The length of a drone's measuring probe is set by hand: an inner tube slides out of an outer one. A collar at the outer tube's end guides the inner tube, locks it and keeps it from turning.

Lengths run toward the nose from the probe's pivot:

- Outer tube: 19.05 mm outside, ends at 47 mm; the collar stays on it for good.
- Inner tube: 15.88 mm outside, laminate. A groove 3.3 mm wide and 1.4 mm deep runs along its top; a 3 mm pin at 51.5 mm must ride in it.
- The inner tube's head comes back to 56 mm when the probe is shortest.
- Crews wear gloves and carry hex keys.
- Splices pass beneath: no more than 14 mm from the axis.
- 20 a year.

Everything here is round about one axis, so I turn it from 6061 bar.

A bore of 19.15 mm takes 7 mm of the outer tube, with room for adhesive. It steps down to 16.1 mm, and the step stops on the tube's end. The narrow part runs on to 56 mm, guides the inner tube with 0.2 mm of play and forms the stop for its head.

The outside is 27 mm, which stays within the 14 mm limit and leaves a wall of 5.4 mm over the inner tube. That holds a pressed 3 mm pin from above and gives an M3 set screw, a quarter turn away, nearly two diameters of thread. Both sit at 51.5 mm. The screw presses beside the groove and not into it.

Two shallow grooves round the outside give a gloved hand some grip, and both outer edges are chamfered 1 mm.

The part in build123d (millimetres):

```python
"""Collar."""

from math import radians, sin, tan
from build123d import *

DOWEL_SEAT = 2.98
PROBE_TUBE = (-140, 47)
COLLAR_AT = (40, 56)
COLLAR_SCREW = 51.5
COLLAR_D, COLLAR_BORES, COLLAR_GROOVES, COLLAR_GROOVE = 27, (19.15, 16.1), (43, 46), 1.1
X, Y, Z = Vector(1, 0, 0), Vector(0, 1, 0), Vector(0, 0, 1)
DOWN = (Align.CENTER, Align.CENTER, Align.MAX)
CUT = Mode.SUBTRACT


def at(point, z=Z, x=None):
    """A place at the point, with its own z, and x if that matters."""
    return Location(Plane(origin=point, z_dir=z, x_dir=x))


def outline(corners):
    """A face through corners (x, y) or (x, y, radius)."""
    runs = []
    for before, corner, after in zip([corners[-1], *corners], corners, [*corners[1:], corners[0]]):
        p = Vector(corner[:2])
        if len(corner) == 2:
            runs.append([p])
            continue
        a, b = (Vector(before[:2]) - p).normalized(), (Vector(after[:2]) - p).normalized()
        r, half = corner[2], radians(a.get_angle(b)) / 2
        runs.append([p + a * (r / tan(half)), p + (a + b).normalized() * (r / sin(half) - r), p + b * (r / tan(half))])
    edges = []
    for run, following in zip(runs, [*runs[1:], runs[0]]):
        if len(run) == 3:
            edges.append(Edge.make_three_point_arc(*run))
        if (run[-1] - following[0]).length > 1e-6:
            edges.append(Edge.make_line(run[-1], following[0]))
    return Face(Wire(edges))


def turned(profile, mode=Mode.ADD):
    """Revolves corners (radius, z) about z."""
    revolve(Plane.XZ * outline(profile), Axis.Z, mode=mode)


def hole(d, depth, *places):
    """Holes that go in against each place's z."""
    with Locations(*places):
        Cylinder(d / 2, depth, align=DOWN, mode=CUT)


with BuildPart() as p:
    (a, b), r, (wide, narrow) = COLLAR_AT, COLLAR_D / 2, COLLAR_BORES
    turned([(wide / 2, a), (r - 1, a), (r, a + 1), (r, b - 1), (r - 1, b), (narrow / 2, b), (narrow / 2, PROBE_TUBE[1]), (wide / 2, PROBE_TUBE[1])])
    for z in COLLAR_GROOVES:  # for the grip
        turned([(r - 0.6, z), (r, z), (r, z + COLLAR_GROOVE), (r - 0.6, z + COLLAR_GROOVE)], CUT)
    hole(DOWEL_SEAT, 8, at((0, r, COLLAR_SCREW), Y))
    hole(3, 8, at((r, 0, COLLAR_SCREW), X))

result = p.part
```
